Under a robot vacuum, the owner frees the brush guard by pushing two finger pieces sideways by 3 mm, each against a spring that rises to 2.9 N, amid dust and hair. Heights are above the floor: the finger piece lies in a pocket of the guard, 18 mm long and open at the rear, with its front wall 5 mm from the slot's middle line, below a plate from 9.0 to 11.1 mm that has a slot 8.0 mm long and 4.8 mm wide, starting 1.7 mm from the pocket's end; on top of the plate slides the bolt that it has to move, 2 mm thick with a 2.5 mm hole for a thread-forming screw 2.2 x 6.5 mm, and nothing may hang lower than 4 mm. Two per robot come to 60,000 a year.

The piece slides dry on the guard's plate in dirt, so it is acetal, which needs no grease. It is small and moulded whole.

A post passes up through the slot. At 5 mm long in an 8 mm slot it gives exactly the 3 mm of travel, and the slot's ends are the stops. At 4.5 mm wide it can't turn.

The post's top stands at 11.2 mm, 0.1 mm above the plate, and the pad below starts at 8.85 mm. A screw from above can therefore clamp the bolt hard on the post while 0.25 mm of play remains round the plate, and the latch still slides. The screw's hole is 1.7 mm wide and 4.7 mm deep, and stays closed at the bottom.

The pad measures 6.4 x 8 mm, wider than the slot, so it can't pull through. A ridge 1.2 mm high gives the fingertip a hold and ends at 4.75 mm above the floor.

CAD program (FreeCAD, mm):

```python
"""Latch knob."""

import math

import FreeCAD as App
import Part
from FreeCAD import Vector

PILOT_22 = 1.7
FLOOR_Z = 9
LATCH_Z = 11.1


def rounded_rect(at, length, width, z, r):
    x, y = at
    dx, dy = length / 2 - r, width / 2 - r
    up = Vector(0, 0, 1)
    return Part.Wire([
        Part.makeLine(Vector(x + dx + r, y - dy, z), Vector(x + dx + r, y + dy, z)),
        Part.makeCircle(r, Vector(x + dx, y + dy, z), up, 0, 90),
        Part.makeLine(Vector(x + dx, y + dy + r, z), Vector(x - dx, y + dy + r, z)),
        Part.makeCircle(r, Vector(x - dx, y + dy, z), up, 90, 180),
        Part.makeLine(Vector(x - dx - r, y + dy, z), Vector(x - dx - r, y - dy, z)),
        Part.makeCircle(r, Vector(x - dx, y - dy, z), up, 180, 270),
        Part.makeLine(Vector(x - dx, y - dy - r, z), Vector(x + dx, y - dy - r, z)),
        Part.makeCircle(r, Vector(x + dx, y - dy, z), up, 270, 360),
    ])


def extrude_drafted(at, length, width, z, r, amount, taper):
    """An extrusion that narrows as it goes, with true planes and cones whichever way it runs."""
    inset = abs(amount) * math.tan(math.radians(taper))
    start = rounded_rect(at, length, width, z, r)
    end = rounded_rect(at, length - 2 * inset, width - 2 * inset, z + amount, r - inset)
    return Part.makeLoft([start, end], True, True)


body = Part.Face(rounded_rect((0, 0), 6.4, 8, FLOOR_Z - 0.15, 1)).extrude(Vector(0, 0, -2.9))
ridge = extrude_drafted((-1.9, 0), 2, 7, FLOOR_Z - 3.05, 0.6, amount=-1.2, taper=5)
block = Part.makeBox(5, 4.5, LATCH_Z - FLOOR_Z + 0.25, Vector(-2.5, -2.25, FLOOR_Z - 0.15))
pilot = Part.makeCylinder(PILOT_22 / 2, 4.7, Vector(0, 0, LATCH_Z + 0.1 - 4.7))

knob = body.fuse([ridge, block]).removeSplitter().cut(pilot)

result = knob
Part.show(result)
```
